A sprung AGV drive wheel slides 20 mm toward its base plate, and this part, one inside each of two coil springs, must end that stroke solidly before the tyre reaches the plate. Measured from the floor of the plate's spring pocket, the aluminium beneath is 11 mm thick down to a mounting face that must stay flat, the spring's inside is 22.4 mm across on the same axis, and the sliding carrier's flat aluminium stop face stands at 67 mm when extended and must halt at 47 mm. One post may have to take a landing of 1,500 N alone, indoors on dusty floors; 800 are needed a year.

The stop height is fixed: 67 - 20 = 47 mm above the pocket floor. I make the body 14 mm in diameter, which leaves 4.2 mm all round to the spring. With its edge chamfered, the end is a 13 mm face, so 1,500 N presses on the aluminium carrier with 11 MPa.

A 10 mm foot, 0.03 mm oversize, is pressed into a hole in the plate. It is 10 mm long in 11 mm of metal, so it ends short of the mounting face. The shoulder carries the landing: with the hole's mouth broken to 11 mm, 38 mm² remains, or 40 MPa, and the press fit only has to keep the post in place.

Free-cutting steel is ample at these stresses. Foot, shoulder and body are turned in one chucking, which keeps them in line, and the post is then faced to length and blackened for dry indoor use.

CAD program (CadQuery, mm):

```python
"""Stop post."""

import cadquery as cq

LEAD = 0.5  # lead-in chamfer on seats, spigots and shaft ends
PRESS = 0.03  # interference of a press fit
BASE_T = 21
STROKE = 20
BASE_POCKET = 10
CARRIER_POCKET = 24
STOP_POST_D, STOP_POST_FOOT_D, STOP_POST_FOOT_L = 14, 10, 10  # inside each spring: it ends the stroke before the tyre meets the plate
CARRIER_Z = 54
SPRING_Z = BASE_T - BASE_POCKET
SPRING_FITTED = CARRIER_Z + CARRIER_POCKET - SPRING_Z
STOP_POST_L = SPRING_FITTED - STROKE

post = (
    cq.Workplane("XY")
    .circle(STOP_POST_D / 2)
    .extrude(STOP_POST_L)
    .faces("|Z")
    .edges()
    .chamfer(LEAD)
    .faces("<Z")
    .workplane()
    .circle((STOP_POST_FOOT_D + PRESS) / 2)
    .extrude(STOP_POST_FOOT_L)
    .faces("<Z")
    .edges()
    .chamfer(LEAD)
)

result = post
```
